Background: the moving end of a cable chain is screwed to a small plate, which must stand off from the carriage's main plate. This piece fills the gap.

Requirements, measured from the main plate's rear end and lower edge:
- The gap between the two plates is 24.15; their faces are parallel.
- Main plate: 12.7 thick and 68 high here, with two holes for countersunk M6 screws, 15 from its end, 16 and 50 above its lower edge.
- Chain plate: 6.35 thick, with M6 threads in line with those holes.
- Chain and leads pull with about 50 N in any direction, 150 behind the screws.
- Leads pass ahead of it: stay within 35 of the main plate's end.
- A wire feeder's motor lies over it, its underside 73.5 above the lower edge: stay below that.
- One per machine, 12 machines a year.

Two screws pass through everything and pull the plates together, so this piece only has to be stiff, flat and the right thickness. I mill it from 6061 to 24.15, with two 6.6 clearance holes and no threads of its own.

A pair of tubes on the screws would fill the gap as well, but the chain's pull makes 50 x 0.15 = 7.5 N m. On two tubes, the chain plate would rock about the line of the screws. A block 30 x 72 gives it a broad seat; its top 4 stand above the main plate and clear the motor by 1.5. The screws lie 34 apart, so turning in the plates' plane puts about 220 N on each, which the clamped faces carry by friction.

The width of 30 centres the screws and leaves 5 of the lead space unused. M6 x 45 screws fit the stack of 43.2. It is anodised.

CAD program (FreeCAD, mm):

```python
"""Chain spacer. x runs toward the main plate's rear end, which lies at x = 30; y runs up, with that plate's lower edge at y = -10; z = 0 is the face on the main plate."""

import FreeCAD as App
import Part
from FreeCAD import Vector

CLEAR = {3: 3.4, 4: 4.5, 5: 5.5, 6: 6.6, 8: 9, 10: 11, 12: 13.5}
CASE_X = (-42, 71)
BRACKET_END = 1812
CHAIN_R = 86
CHAIN_X = -158
CHAIN_FOOT = 25.5
CHAIN_PLATE_T = 6.35
CHAIN_PLATE_X = CHAIN_X + 2 * CHAIN_R - CHAIN_FOOT - CHAIN_PLATE_T
SPACER_T = CHAIN_PLATE_X - CASE_X[0]
SPACER_Y, SPACER_Z, SPACER_SCREWS = (1782, BRACKET_END), (-10, 62), [(1797, 6), (1797, 40)]


part = Part.makeBox(SPACER_Y[1] - SPACER_Y[0], SPACER_Z[1] - SPACER_Z[0], SPACER_T, Vector(0, SPACER_Z[0], 0))
for y, z in SPACER_SCREWS:
    part = part.cut(Part.makeCylinder(CLEAR[6] / 2, SPACER_T, Vector(y - SPACER_Y[0], z, 0)))

result = part
Part.show(result)
```
